On a robot's turning turret, cables rise through a pipe and branch. A cover must seal them to IP54.

- Datum: pipe axis at the deck's top face, z up, in mm.
- Inside: pipe rim 58 across and 12 high; a bracket from x −66 to 8, 139 high; cables up to 161 high.
- Cables are clamped before the cover goes on. One bundle, 15 thick, leaves toward −y at x −42, z 36. Two, 10 thick, leave toward −x and +x at y −6, z 57. Foam surrounds them, at least 15 and 5 thick.
- Outside: a wall from x 42; a motor seat from y 29, which foam may seal against; beyond y −74, a cable clamp from x −78 to −6 and, above z 40, a moving arm.
- Deck threads, M5: (20, −79), (−102, −34), (−99, 24). Foam 1 thick lies under the cover.
- No load.
- 1,000 a year.

The cables are already clamped when the cover goes on, so it has to drop over them, and every cable opening runs down to the foot. I mould it in ABS with 3 mm walls, coloured through, so it needs no paint.

The tool opens straight up. The side walls lean at least 1.1°, and the flanks of the openings 3.5°, so the mould's halves can shut on each other there without slides. At 1,000 a year that keeps the tool simple.

The arm's opening is 50 wide at its bundle, which leaves 17.5 for foam. The other two are 24 wide and leave 7. The roof's underside stands 170 over the deck, 9 clear of the cables.

The pipe's rim reaches as far as the motor seat, so no wall fits beyond it. That wall is notched over the rim instead, with 1.5 to spare above. Three lugs with 5.5 holes meet the deck's threads.

The part in CadQuery (millimetres):

```python
"""Cable guard. The solid's heights are 327 more than in the brief: the foot, 1 over the deck on its foam, is at z 328.
Those in ARCHES and NOTCH_TOP are 328 more, until GUARD_SEAL is taken off."""

import math
import cadquery as cq


def polar(radius, angle, centre):
    return centre[0] + radius * math.cos(math.radians(angle)), centre[1] + radius * math.sin(math.radians(angle))


DRAFT = 1.5
CLEAR = {3: 3.4, 4: 4.5, 5: 5.5, 6: 6.6, 8: 9, 10: 11, 16: 18}
PIPE_TOP = 338
DECK_Z = 326
TURRET_CLAMP = (-42, -88)
GUARD_TOP, GUARD_WALL, GUARD_SCREWS = 500, 3, [(20, -79), (-102, -34), (-99, 24)]
GUARD_SEAL = 1
ARCH_LEAN = 3.5
GUARD_FOOT, HOOD_FOOT = (-93, 39, -70, 26), (-80, -4, -73)
# Workplane, its offset, the arch's centre and its radius
ARCHES = {"side": ("XZ", 70, (TURRET_CLAMP[0], 364), 25), "rear": ("YZ", -90, (-6, 385), 12), "front": ("YZ", 37, (-6, 385), 12)}
NOTCH_HALF = 20
NOTCH_TOP = PIPE_TOP + 3.5


def belt(plane, *circles):
    """The outline drawn anticlockwise round circles (u, v, radius) on a workplane; a radius of 0 is a corner."""
    pairs = list(zip(circles, circles[1:] + circles[:1]))
    normals = [math.degrees(math.atan2(b[1] - a[1], b[0] - a[0]) - math.acos((a[2] - b[2]) / math.dist(a[:2], b[:2]))) for a, b in pairs]
    rim = plane.moveTo(*polar(circles[0][2], normals[-1], circles[0]))
    for k, (a, b) in enumerate(pairs):
        if a[2]:
            swept = (normals[k] - normals[k - 1]) % 360
            rim = rim.threePointArc(polar(a[2], normals[k - 1] + swept / 2, a), polar(a[2], normals[k], a))
        rim = rim.lineTo(*polar(b[2], normals[k], b))
    return rim.close()


def slab(z, u0, u1, v0, v1, r):
    """A rounded rectangle at height z."""
    corners = [(u0, v0), (u1, v0), (u1, v1), (u0, v1), (u0, v0)]
    return cq.Sketch().polygon(corners).vertices().fillet(r).reset().moved(cq.Location(cq.Vector(0, 0, z)))


def guard_body(inset, low):
    """The cable guard's outside, or with an inset its inside."""
    plans = [(low, *GUARD_FOOT), (420, -90, 37, -68, 24), (GUARD_TOP - inset, -66, 35, -60, 22)]
    hood = [(low, *HOOD_FOOT), (404 - inset / 3, -77, -24, -71.5), (418 - inset / 3, -72, -30, -66)]
    body = (
        cq.Workplane("XY")
        .placeSketch(*[slab(z, x0 + inset, x1 - inset, y0 + inset, y1 - inset, 20 - inset) for z, x0, x1, y0, y1 in plans])
        .loft(ruled=True)
        .faces(">Z")
        .edges()
        .fillet(10 - inset)
    )
    return body.union(
        cq.Workplane("XY")
        .placeSketch(*[slab(z, x0 + inset, x1 - inset, y0 + inset, -40, 8 - inset) for z, x0, x1, y0 in hood])
        .loft(ruled=True)
    )


def arch(plane, r, depth, at):
    """Its flanks lean enough for the mould's halves to shut on them."""
    half = r + depth * math.tan(math.radians(ARCH_LEAN))
    return belt(plane, (*at, r), (at[0] - half, at[1] - depth, 0), (at[0] + half, at[1] - depth, 0))


def pipe_notch(top):
    return (
        cq.Workplane("XZ")
        .workplane(offset=-GUARD_FOOT[3] - 9)
        .polyline([(-NOTCH_HALF - 1, DECK_Z), (NOTCH_HALF + 1, DECK_Z), (NOTCH_HALF, top), (-NOTCH_HALF, top)])
        .close()
        .extrude(18)
        .edges("|Y")
        .edges(">Z")
        .fillet(2)
    )


low = DECK_Z + 2
guard = guard_body(0, low)
for x, y in GUARD_SCREWS:
    foot = cq.Workplane("XY", origin=(0, 0, low))
    guard = guard.union(belt(foot, (x, y, 8), (0.75 * x, 0.55 * y, 11)).extrude(GUARD_WALL, taper=DRAFT))
guard = guard.cut(guard_body(GUARD_WALL, low - 1))

# Ways out for the arm's harness and for the cables of the two large motors, and room for the pipe.
for plane, level, (u, z), r in ARCHES.values():
    face = cq.Workplane(plane).workplane(offset=level - 9)
    guard = guard.cut(arch(face, r, z - DECK_Z - 2, (u, z - GUARD_SEAL)).extrude(18))
guard = guard.cut(pipe_notch(NOTCH_TOP - GUARD_SEAL))

guard = guard.cut(
    cq.Workplane("XY", origin=(0, 0, low)).pushPoints(GUARD_SCREWS).circle(CLEAR[5] / 2).extrude(GUARD_WALL)
)

result = guard
```
